This is the elastic heart of a six-axis force sensor between a robot and its sander, 500 a year. Heights count down from the robot-side plate's face toward the sensor, where its pilot ends. That plate has a 66.96 mm pilot 2 mm long, four M3 threads on a 62 mm circle and a 3 mm pin on a 60 mm circle, 4.5 mm long; a 0.5 mm lid lies between. The tool-side cup has a 20 mm pilot bore from 21 to its seat at 25 mm, four M4 screws on a 12 mm circle and a 3 mm dowel 7 mm off axis, standing up 6 mm; its 70 mm rim starts at 10.7. Counted from x towards y, the M3 and M4 screws stand at 45°, 135°, 225° and 315°, the plate's pin at 32° and the cup's dowel at 0°. A ring-shaped board, bored 20.2 mm, rests at 16. Foil gauges of 3.2 x 2.3 mm must read 200 N and 8 N·m. It must survive 200 N sideways at 118 mm, beside 200 Hz vibration.

A hub hangs on four spokes inside a 70 mm ring. Each spoke is 7 x 8.5 mm and stiff except for a neck at the hub, 2.5 x 6.5. The neck's width just takes a gauge, and its 5.7 mm length leaves 3.4 straight between the milled corners.

Each spoke ends in a plate 1 mm thick and 16 long, which gives way endwise, so the crossing pair feels side forces. With 200 N along the tool, the neck under a gauge's middle sees at most 50 × 13.8 / 17.6 = 39 MPa, a clear signal. The sideways proof load tilts it with 22 N·m: about 380 MPa at the necks, and some 450 if it comes at 45° to the spokes.

That calls for a hard, springy steel: 420, turned and milled, then hardened to 39 HRC. Hardening moves it slightly, so the 67 mm bore and the 19.98 mm stem are ground afterwards. A 22 mm shoulder carries the board. I estimate 230 Hz for the tool's rocking, which needs a test.

The part in FreeCAD (millimetres):

```python
"""Sensor body. z points up, toward the robot; the face from which the brief counts down lies at z = -8."""

import FreeCAD as App
import Part
from FreeCAD import Vector
from math import cos, radians, sin

LEAD, EDGE = 0.5, 0.3  # lead-in chamfer, broken edge
SLIP = 0.02
CLEAR = {3: 3.4, 4: 4.5, 5: 5.5, 6: 6.6, 8: 9}
PIN_PLAY = 0.03
PIN = (3, 12)
CORNERS = (45, 135, 225, 315)
SENSOR = 70
SENSOR_TOP = -6
SENSOR_WEB = -18
SPOKE, NECK = (7, 8.5), (2.5, 6.5, 5.7)  # width, height; width, height, length
HUB, SPAN, FLEXURE, SLOT = 23, 56, (1, 16), 2.7  # the tool rocks on the spokes at 230 Hz, over the sander's 200
RELIEF, RELIEF_CORNER, WINDOW_CORNER, RIM_CIRCLE = (61, 22), 4.5, 1.6, 62
STEM = 20
STEM_END = -33
STEM_CIRCLE = 12
SENSOR_BOARD_Z = -25
SENSOR_BOARD_THICK = 1
STEM_PIN = 7
SENSOR_PILOT = 67
SENSOR_FACE = -8
SENSOR_SEAM = 0.2
LID = 0.5
SENSOR_PIN_CIRCLE, SENSOR_PIN_ANGLE, SENSOR_PIN_DEPTH = 60, 32, 5
SENSOR_SPOT, SENSOR_SPOT_ANGLE = (5, 0.5), -58
SINK = (6, 5)
STEM_THREAD = 12

Z = Vector(0, 0, 1)


def broken(points):
    """The corners of a profile; a third number chamfers that corner."""
    corners = []
    for before, here, after in zip(points[-1:] + points[:-1], points, points[1:] + points[:1]):
        at = Vector(here[0], 0, here[1])
        if len(here) > 2:
            for other in (before, after):
                corners.append(at + (Vector(other[0], 0, other[1]) - at).normalize() * here[2])
        else:
            corners.append(at)
    return corners


def section(outside, inside=()):
    """A half section about z. Both sides are (radius, z), listed upward."""
    corners = broken([*outside, *reversed(inside)])
    return Part.Face(Part.makePolygon(corners + corners[:1]))


def circle(diameter, angles, z=0):
    return [Vector(diameter / 2 * cos(radians(a)), diameter / 2 * sin(radians(a)), z) for a in angles]


def spots(diameter, places, height):
    """Upright cylinders that stand on the places."""
    return [Part.makeCylinder(diameter / 2, height, p) for p in places]


def rounded(prism, radius):
    """An upright prism with its vertical edges filleted."""
    return prism.makeFillet(radius, [e for e in prism.Edges if e.BoundBox.ZLength > 1])


def around(shape):
    """Four copies about z."""
    return [shape.rotated(Vector(0, 0, 0), Z, angle) for angle in (0, 90, 180, 270)]


SENSOR_RIM, LID_Z = SENSOR_TOP - SENSOR_SEAM, SENSOR_FACE - LID


def sensor_body_profile(stock=0):
    """stock: on the two pilots, which are ground."""
    ledge, stem, pilot = SENSOR_BOARD_Z + SENSOR_BOARD_THICK, STEM / 2 - SLIP / 2 + stock, SENSOR_PILOT / 2 - stock
    dish, floor = HUB / 2 + NECK[2], SENSOR_WEB + NECK[1]
    outside = [(stem, STEM_END, EDGE + stock), (stem, ledge), (STEM / 2 + 1, ledge), (STEM / 2 + 1, SENSOR_WEB), (SENSOR / 2, SENSOR_WEB, LEAD), (SENSOR / 2, SENSOR_RIM, EDGE)]
    return outside, [(0, STEM_END), (0, floor), (dish, floor), (dish + LID_Z - floor, LID_Z), (pilot, LID_Z), (pilot, SENSOR_RIM, EDGE + stock)]


def sensor_window():
    """One of the four openings between hub, spokes and flexure plates."""
    side, neck, hub, span = SPOKE[0] / 2, NECK[0] / 2, HUB / 2, SPAN / 2
    flank = [(hub, neck), (hub + NECK[2], neck), (hub + NECK[2] + side - neck, side), (span, side), (span, FLEXURE[1] / 2)]
    corners = [Vector(x, y, SENSOR_WEB) for x, y in [*flank, *(p[::-1] for p in reversed(flank)), (hub, hub)]]
    prism = Part.Face(Part.makePolygon(corners + corners[:1])).extrude(Z * (SENSOR_TOP - SENSOR_WEB))
    return rounded(prism, WINDOW_CORNER)


SLOT_RADIUS = SPAN / 2 + FLEXURE[0] + SLOT / 2


def sensor_slot():
    """The slot behind a flexure plate."""
    near, far = SLOT_RADIUS - SLOT / 2, SLOT_RADIUS + SLOT / 2
    end = FLEXURE[1] / 2
    straight = end - SLOT / 2
    a, b = Vector(far, -straight, SENSOR_WEB), Vector(far, straight, SENSOR_WEB)
    c, d = Vector(near, straight, SENSOR_WEB), Vector(near, -straight, SENSOR_WEB)
    outline = Part.Wire([
        Part.LineSegment(a, b).toShape(),
        Part.Arc(b, Vector(SLOT_RADIUS, end, SENSOR_WEB), c).toShape(),
        Part.LineSegment(c, d).toShape(),
        Part.Arc(d, Vector(SLOT_RADIUS, -end, SENSOR_WEB), a).toShape(),
    ])
    return Part.Face(outline).extrude(Z * (SENSOR_TOP - SENSOR_WEB))


body = section(*sensor_body_profile()).revolve(Vector(0, 0, 0), Z, 360)

relief_floor = SENSOR_WEB + SPOKE[1]
relief = rounded(Part.makeBox(*RELIEF, SENSOR_TOP - relief_floor, Vector(-RELIEF[0] / 2, -RELIEF[1] / 2, relief_floor)), RELIEF_CORNER)
body = body.cut(relief.fuse(relief.rotated(Vector(0, 0, 0), Z, 90)).removeSplitter())

for opening in around(sensor_window()) + around(sensor_slot()):
    body = body.cut(opening)

rim_screws = circle(RIM_CIRCLE, CORNERS, SENSOR_WEB)
holes = spots(SINK[0], rim_screws, SINK[1])
holes += spots(CLEAR[3], rim_screws, SENSOR_TOP - SENSOR_WEB)
holes += spots(4, circle(STEM_CIRCLE, CORNERS, STEM_END), STEM_THREAD)
holes += spots(PIN[0] + PIN_PLAY, [Vector(STEM_PIN, 0, STEM_END)], PIN[1] / 2 + 1)
holes += spots(PIN[0] + PIN_PLAY, circle(SENSOR_PIN_CIRCLE, [SENSOR_PIN_ANGLE], LID_Z - SENSOR_PIN_DEPTH), SENSOR_PIN_DEPTH)
spot_seat = Vector(SENSOR / 2 - SENSOR_SPOT[1], 0, (SENSOR_TOP + SENSOR_WEB) / 2)
holes.append(Part.makeCylinder(SENSOR_SPOT[0] / 2, 1, spot_seat, Vector(1, 0, 0)).rotated(Vector(0, 0, 0), Z, SENSOR_SPOT_ANGLE))
for hole in holes:
    body = body.cut(hole)

result = body.removeSplitter()
Part.show(result)
```
